Two parallel beams, 130 mm apart between centres, carry an armchair's seat box on a steel swivel plate 160 mm square. From the middle of each beam, M8 bolts come up through the plate at 65 mm to either side into T-nuts with 10 mm barrels, and the box's hardwood side rails, 25 mm thick and free to be notched from below, have their outer faces at 239 mm; a weld ring 41 mm across stands between the beams, and seat webbing 90 mm above the box's underside needs 55 mm to sag. When someone sits on the front edge the box presses the front beam down with 2.7 kN and lifts the rear one with 1.6 kN; both beams should be alike, for dry rooms, at 4,000 a year.

The beam has to bend little, hold nuts and stay low. I saw it from planed ash, 80 x 25 mm, which leaves the webbing 65 mm and the weld ring its gap.

It runs the full 478 mm, so the notched side rails rest on its ends and the sitter's weight presses wood on wood. Half of 2.7 kN acts 161.5 mm from the nut. With the 10 mm nut hole taken off the width, that gives 1,350 x 161.5 / (70 x 25² / 6) = 30 MPa; ash breaks at about 100 MPa.

The lift at the rear needs a fixing as well. Three countersunk screws at each end go up into the rail, and share the 1.6 kN at about 270 N each even without the glue. Their 4.5 mm holes and the two nut holes are drilled in one jig.

The model, in FreeCAD:

```python
"""Bearer. Its length runs along Z from one end, and its underside faces +Y."""

import FreeCAD as App
import Part
from FreeCAD import Vector

LEFT, RIGHT = -1, 1
SIDES = (LEFT, RIGHT)
HALF = 239  # half width of the seat box
TIMBER = 25
BEARER_W = 80
BOLT_PITCH = 130
T_NUT_D = 10
SCREW_CLEAR = 4.5
SCREW_HEAD = 8
BEARER_SCREW_X = (-25, 0, 25)

RAIL_MID = HALF - TIMBER / 2
BEARER_SCREWS = [(x, s * RAIL_MID) for s in SIDES for x in BEARER_SCREW_X]
BOLTS = [(0, s * BOLT_PITCH / 2) for s in SIDES]

UP = Vector(0, -1, 0)  # from the underside into the timber

bearer = Part.makeBox(BEARER_W, TIMBER, 2 * HALF, Vector(-BEARER_W / 2, -TIMBER / 2, 0))

holes = []
for x, z in BEARER_SCREWS:
    start = Vector(x, TIMBER / 2, HALF + z)
    shank = Part.makeCylinder(SCREW_CLEAR / 2, TIMBER, start, UP)
    head = Part.makeCone(SCREW_HEAD / 2, 0, SCREW_HEAD / 2, start, UP)  # 90 degrees
    holes.append(shank.fuse(head))
for x, z in BOLTS:
    start = Vector(x, TIMBER / 2, HALF + z)
    holes.append(Part.makeCylinder(T_NUT_D / 2, TIMBER, start, UP))

result = bearer.cut(holes).removeSplitter()
Part.show(result)
```
